Background: the stator of a 16 W drone motor is a stack of identical sheets, 2 mm high, that carries nine coils.

Requirements, in mm from the motor's axis:
- Inside: slides over a 4.8 diameter tube and is glued there.
- Outside: twelve magnets turn on an inner circle of 11.4 diameter, with a 0.2 gap.
- Each tooth carries 3 µWb, reversing at 6 kHz (six pole pairs at 60,000 rpm).
- Each tooth takes 12 turns of 0.22 wire over a 0.1 insulating coat. The wire is laid in from outside.
- The loose sheets must line up in angle before they are coated.
- No edge may cut the coat.
- 80,000 stators a year.

At 6 kHz, eddy currents set the sheet's thickness. Their loss grows with its square, so 0.2 mm electrical steel (truly grade NO20, as M270-35A is 0.35 mm thick) loses about a third of what 0.35 mm would. Ten sheets make the 2 mm stack. In these numbers a progressive die is the natural process, and tumbling takes off the burr that could cut the coat.

The outside is 11 mm and the bore 4.85 mm. Teeth are 0.9 mm wide: 3 µWb/(0.9 × 2 mm²) = 1.7 T, below saturation near 2 T. The yoke is 0.52 mm wide at its narrowest, beside the notch in the bore, and carries half the flux, at 1.4 T.

Nine slots open outward through 0.9 mm mouths. With the coat on both sides 0.7 mm is left, enough to lay in the 0.22 mm wire. The tooth tips spread to gather flux and keep the coils in.

A half-round notch in the bore fits a keyed mandrel. It sits behind a tooth, where the steel is deepest.

The model, in FreeCAD:

```python
"""Stator lamination."""

import math
import FreeCAD as App
import Part
from FreeCAD import Vector

SLOTS = 9
SHEET_T = 0.2
STATOR_D, STATOR_BORE, YOKE_D, TOOTH_W, SHOE_R, SLOT_MOUTH, SLOT_CORNER = 11, 4.85, 6.1, 0.9, 5, 0.9, 0.18
KEY_D = 0.5

Z = Vector(0, 0, 1)


def rounded(outline, radius):
    prism = Part.Face(Part.makePolygon(outline + outline[:1])).extrude(Z * SHEET_T)
    upright = [e for e in prism.Edges if e.BoundBox.ZLength > SHEET_T / 2]
    return prism.makeFillet(radius, upright)


def slot_corners():
    """One slot of the stator, centred on +x and open to the outside."""
    turn = App.Rotation(Z, 180 / SLOTS)
    flank = lambda along, across: turn.multVec(Vector(along, -across, 0))
    half = [
        flank(math.sqrt(YOKE_D ** 2 - TOOTH_W ** 2) / 2, TOOTH_W / 2),
        flank(SHOE_R, TOOTH_W / 2),
        Vector(SHOE_R + 0.1, SLOT_MOUTH / 2, 0),
        Vector(STATOR_D / 2 + 0.4, SLOT_MOUTH / 2, 0),
    ]
    return half + [Vector(p.x, -p.y, 0) for p in reversed(half)]


# The seam of the bore lies in the key, so the bore stays one face
bore = Part.makeCylinder(STATOR_BORE / 2, SHEET_T).rotated(Vector(), Z, 180)
key = Part.makeCylinder(KEY_D / 2, SHEET_T, Vector(-STATOR_BORE / 2, 0, 0))
slot = rounded(slot_corners(), SLOT_CORNER)
slots = [slot.rotated(Vector(), Z, i * 360 / SLOTS) for i in range(SLOTS)]

lamination = Part.makeCylinder(STATOR_D / 2, SHEET_T).cut(bore).cut(key).cut(slots)

result = lamination
Part.show(result)
```
